A robot hand's thumb bends on this part, which itself swings on the palm and carries the bending motor; 500 a year. From the bend axis, with y toward the worm and z along it away from the motor, the worm lies at y 11 with its collar at z −6 to −5, its 3 mm pivot in a 4 mm bush at z 3.4 to 5.4, a 9 mm thrust bush below the collar and an M10 × 0.5 motor nose from z −12 to −9 on a 12 mm gear motor; the 4 mm thumb shaft turns in 5.5 mm bushes inside a 15 mm fork, a wheel hub 8.3 mm wide runs between them, a 2 mm link pin sits at y −5.4, z −5.8, and the thumb's back wall, 5.4 mm above the axis, stops at 22° to the worm. The swing axis is parallel to y at z −22, where a housing 14.92 mm long over its bushes starts at y 19, with bores of 6.5 then 4 mm, a wheel with a hexagon bore of 5.5 mm centred at y 26.5 (one corner 42° from +x, which runs right-handed along the bend axis, toward −z) and a 3.6 mm wide stop notch at 9.5 mm radius toward the bend axis; both joints hold 2 N m, and the thumb's pad, 76 mm from the bend axis, sees up to 26 N.

Two axes at right angles meet in this part, so bend housing, motor sleeve and swing shaft are one piece of milled 7075-T6. No joint between them can work loose.

The head is 13.6 mm wide with an 8.4 mm slot for the wheel, and a ramp on it forms the bending stop. A sleeve 14.6 mm wide surrounds the gearhead with a 12.4 mm bore and ends at z −26.5, leaving the motor's tail free.

From the sleeve's flat side stands the spigot, 15 mm long. It steps down from a 6.46 mm journal to a 5.52 mm hexagon and a 3.96 mm journal, so housing and wheel go on from one end. The hexagon is 0.02 mm over its bore, which presses out the play. Its bending stress is about 26 × 95 / 17.3 = 143 MPa, well under the alloy's yield. An M2 thread in the end takes a retaining screw.

A stop pin of 3.56 mm stands beside the spigot and runs in the notch.

CAD program (build123d, mm):

```python
"""Thumb carrier."""

import functools
import math
from build123d import *

OPEN_STOP = 22  # at this angle to its worm a segment's back wall lands on the housing
BEND_R, BEND_RISE = 22, 26.5
THUMB_SWING = 48
SWING_RANGE = (-32, 58)
WORM_Y = 11
WORM_COLLAR = (-6, -5)
HUB_W = 8.3
SWING_HEX = 5.5
THRUST_D = 9
THRUST_L = 2.8
SHIM_T = 0.2
THRUST_Z = WORM_COLLAR[0] - THRUST_L
NOSE_D, NOSE_PITCH, NOSE_Z = 10, 0.5, THRUST_Z - SHIM_T
MOTOR_Z = NOSE_Z - 3
MOTOR_L = 26
CHAMBER_D = 8.5
CHAMBER_TOP = 3.4
HOUSING_TOP = 5.4
HOUSING_NECK = 16.1
HOUSING_W = 13.6
SLOT_W = 8.4
CHEEK_R = 4.5
SLOTS, CUTTER_R = ((-2.5, -9.7, 0), (5.8, -8.7, 14), (7.7, -5.9, 9)), 2.1  # floor, from, to
STOP_RAMP = (2, 7.8)  # along the segment's back wall
RUN = 0.04
PRESS = 0.02
SHAFT_D, PIN_D, SPIGOT_D = 4, 3, 6.5
JOURNAL_BUSH = (SHAFT_D, 5.5, 2.6, 7.5, 0.66)
PIVOT_BUSH = (PIN_D, 4, 2, 5.6, 0.36)
STOP_R = 9.5
STOP_D = 3.6
STOP_L = 3
CARRIER_W, CARRIER_STEP, CARRIER_END, CARRIER_BORE = 14.6, -11, -26.5, 12.4
SPIGOT_L = HOUSING_W + 2 * (JOURNAL_BUSH[4] + RUN)
CARRIER_BASE = BEND_RISE - SPIGOT_L / 2
FOOT_R, FOOT_ANGLE = 7.9, 47  # below the housing's front
LINK_PIN = 2
PIVOT_SCREW_L = 4
BACK_WALL = 5.4
PITCH = {2: 0.4, 2.5: 0.45, 3: 0.5}
LOW = (Align.CENTER, Align.CENTER, Align.MIN)
HIGH = (Align.CENTER, Align.CENTER, Align.MAX)


def sin(angle):
    return math.sin(math.radians(angle))


def cos(angle):
    return math.cos(math.radians(angle))


def foot_pin(angle=0):
    """Y and Z of the link's foot pin, seen from a segment that is turned by that angle in its housing."""
    return -FOOT_R * cos(FOOT_ANGLE - angle), -FOOT_R * sin(FOOT_ANGLE - angle)


def turned(*profile):
    """A body of revolution about Z through (radius, z) points."""
    outline = [(0, profile[0][1]), *profile, (0, profile[-1][1])]
    points = [Vector(r, 0, z) for k, (r, z) in enumerate(outline) if k == 0 or (r, z) != outline[k - 1]]
    return Solid.revolve(Face(Wire.make_polygon(points)), 360, Axis.Z)


def drilled(d, depth, lead=0.0):
    """A hole with its lead-in and the drill's point."""
    return turned((d / 2 + lead, 0), (d / 2, -lead), (d / 2, -depth), (0, -depth - 0.3 * d))


def tapped(d, depth):
    core, end = (d - PITCH[d]) / 2, depth + 2 * PITCH[d]
    return turned((d / 2, 0), (d / 2, -depth), (core, -depth), (core, -end), (0, -end - 0.6 * core))


def front(y):
    """A plane at that y, for sketches in x and z; what is extruded by a positive amount goes toward -y."""
    return Plane.XZ.offset(-y)


def from_back(x, y, z):
    return Pos(x, y, z) * Rot(-90, 0, 0)


def sides(x, y=0, z=0):
    """Two places on one cross axis, each with Z pointing outward."""
    return [Pos(way * x, y, z) * Rot(0, way * 90, 0) for way in (1, -1)]


def hexagon(flats):
    """Drawn with its corners along the sketch's X."""
    with BuildSketch() as sketch:
        RegularPolygon(flats / 2, 6, major_radius=False)
    return sketch.sketch


WORM_AXIS = Pos(0, WORM_Y, 0)
TAP_END, TAP_HOLE_END, SEAT_TOP = NOSE_Z + 0.2, NOSE_Z + 1, WORM_COLLAR[0] + 0.2


@functools.cache
def gear_room():
    """What the part is hollowed by for worm, wheel, bushes and the motor's nose."""
    with BuildPart() as room:
        with Locations(WORM_AXIS):
            add(turned((NOSE_D / 2, MOTOR_Z), (NOSE_D / 2, TAP_END), ((NOSE_D - NOSE_PITCH) / 2, TAP_END), ((NOSE_D - NOSE_PITCH) / 2, TAP_HOLE_END),
                       (THRUST_D / 2, TAP_HOLE_END + 0.25), (THRUST_D / 2, SEAT_TOP), (CHAMBER_D / 2, SEAT_TOP), (CHAMBER_D / 2, CHAMBER_TOP),
                       (PIVOT_BUSH[1] / 2, CHAMBER_TOP), (PIVOT_BUSH[1] / 2, HOUSING_TOP + 1)))
        for floor, z0, z1 in SLOTS:
            with BuildSketch(front(floor)):
                with Locations((0, (z0 + z1) / 2)):
                    RectangleRounded(SLOT_W, z1 - z0, CUTTER_R)
            extrude(amount=20)
        with Locations(*sides(HOUSING_W / 2)):
            add(drilled(JOURNAL_BUSH[1], 3.5, 0.3))
    return room.part


def turned_by(angle, y, z):
    """Y and Z of a point after a turn by that angle about the bend axis, from y toward z."""
    return y * cos(angle) - z * sin(angle), y * sin(angle) + z * cos(angle)


def polar(r, angle):
    return turned_by(angle, r, 0)


LUG_R = 2.2
LUG_SLOPE = 154


def on_lug(angle):
    return foot_pin()[0] + LUG_R * cos(angle), foot_pin()[1] + LUG_R * sin(angle)


def housing_head(*lower):
    """The side outline from the link's lug over the stop ramp to the worm's back, and on through the lower points."""
    with BuildSketch(Plane.YZ) as outline:
        Polygon(*reversed([on_lug(LUG_SLOPE), polar(CHEEK_R, LUG_SLOPE), polar(CHEEK_R, 130), *[turned_by(OPEN_STOP, y, BACK_WALL) for y in STOP_RAMP],
                           (WORM_Y - 1.5, HOUSING_TOP), (HOUSING_NECK - 1.3, HOUSING_TOP), (HOUSING_NECK, HOUSING_TOP - 1.3), *lower]), align=None)
        Circle(CHEEK_R)
        with Locations(foot_pin()):
            Circle(LUG_R)
    with BuildPart() as head:
        extrude(outline.sketch, amount=HOUSING_W / 2, both=True)
        with Locations(sides(HOUSING_W / 2, *foot_pin())[0]):
            add(drilled(LINK_PIN, HOUSING_W + 1, 0.2), mode=Mode.SUBTRACT)
    return head.part


SWING_TURN = OPEN_STOP - SWING_RANGE[0]  # the swing wheel's angle to its worm

with BuildPart() as carrier:
    add(housing_head((CARRIER_BASE, -7), (CARRIER_BASE, CARRIER_STEP), (1, CARRIER_STEP), on_lug(245)))
    # The sleeve round the gearhead stands on the swing's spigot
    with BuildSketch(Plane.XY.offset(CARRIER_STEP)):
        with Locations((0, WORM_Y)):
            Circle(CARRIER_W / 2)
            Rectangle(CARRIER_W, CARRIER_BASE - WORM_Y, align=(Align.CENTER, Align.MIN))
    extrude(amount=CARRIER_END - CARRIER_STEP)
    with Locations((0, WORM_Y, MOTOR_Z)):
        Cylinder(CARRIER_BORE / 2, MOTOR_L, align=HIGH, mode=Mode.SUBTRACT)
    add(gear_room(), mode=Mode.SUBTRACT)
    # Spigot: upper journal, the hexagon that the swing wheel is pressed on, lower journal
    with Locations(from_back(0, CARRIER_BASE, -BEND_R)):
        Cylinder((SPIGOT_D - RUN) / 2, (SPIGOT_L - HUB_W) / 2, align=LOW)
        Cylinder((SHAFT_D - RUN) / 2, SPIGOT_L, align=LOW)
    extrude(from_back(0, BEND_RISE, -BEND_R) * Rot(0, 0, SWING_TURN + THUMB_SWING) * hexagon(SWING_HEX + PRESS), amount=HUB_W / 2, both=True)
    with Locations(from_back(0, CARRIER_BASE + SPIGOT_L, -BEND_R)):
        add(tapped(2, PIVOT_SCREW_L + 0.2), mode=Mode.SUBTRACT)
    with Locations(from_back(0, CARRIER_BASE, STOP_R - BEND_R)):
        Cylinder((STOP_D - RUN) / 2, STOP_L, align=LOW)

result = carrier.part
```
